Each motor pod of a palm-sized quadcopter stands on a soft tip that stops it from sliding on smooth tables and cushions touchdown; a hard landing can put 10 N on one. The pod's underside is 4.8 mm above the ground, with a 1.4 mm hole on its axis through a floor 1 mm thick, and above that floor there is a space of 2.3 mm radius up to the motor at 10.6 mm. Only the motor's two leads, 0.6 mm thick and 2.4 mm apart, come down into it and turn off to one side. The pod is still open at the top when the tip goes in, and 800,000 tips are made a year.

A thermoplastic elastomer grips a table and can be injection-moulded like a hard plastic, which suits so small a piece.

The foot is a 1.9 mm round peg with a hemispherical end, 4.8 mm long below the pod. Its shoulder bears on the underside. A 1.4 mm neck fills the hole, and a conical head 1.8 mm across holds it from inside, overlapping the hole by 0.2 mm all round.

Pushing soft material through a small hole would buckle it, so a thin tail, 1.1 mm across and 2.6 mm long, goes through first and is pulled from the open pod. It can stay on: it ends at 9.5 mm, 1.1 mm below the motor, and stands between the two leads with about 0.3 mm to spare on each side.

At 10 N the peg sees 10 / 2.84 mm² = 3.5 MPa and will flatten a good deal. It softens ordinary landings, while the pod has to bear the hard ones.

The part in CadQuery (millimetres):

```python
"""Foot."""

import math
import cadquery as cq

ARM_WALL = 1
POD_Z = 4.8
FOOT_D = 1.9
FOOT_NECK_D, FOOT_HEAD_D, FOOT_HEAD_H = 1.4, 1.8, 1.1
FOOT_TAIL_D, FOOT_TAIL_L = 1.1, 2.6  # by which the head is pulled through the pod's floor


def make_foot():
    r, neck, inside = FOOT_D / 2, FOOT_NECK_D / 2, POD_Z + ARM_WALL
    # neck, barbed head and tail inside the pod
    head, tail, crown_z = FOOT_HEAD_D / 2, FOOT_TAIL_D / 2, inside + FOOT_HEAD_H
    return (
        cq.Workplane("XZ")
        .moveTo(0, 0)
        .threePointArc((r * math.sqrt(0.5), r * (1 - math.sqrt(0.5))), (r, r))
        .lineTo(r, POD_Z)
        .lineTo(neck, POD_Z)
        .lineTo(neck, inside)
        .lineTo(head, inside)
        .lineTo(head, inside + 0.2)
        .lineTo(tail, crown_z)
        .lineTo(tail, crown_z + FOOT_TAIL_L - 0.3)
        .lineTo(tail - 0.2, crown_z + FOOT_TAIL_L)
        .lineTo(0, crown_z + FOOT_TAIL_L)
        .close()
        .revolve(360, (0, 0), (0, 1))
    )


result = make_foot()
```
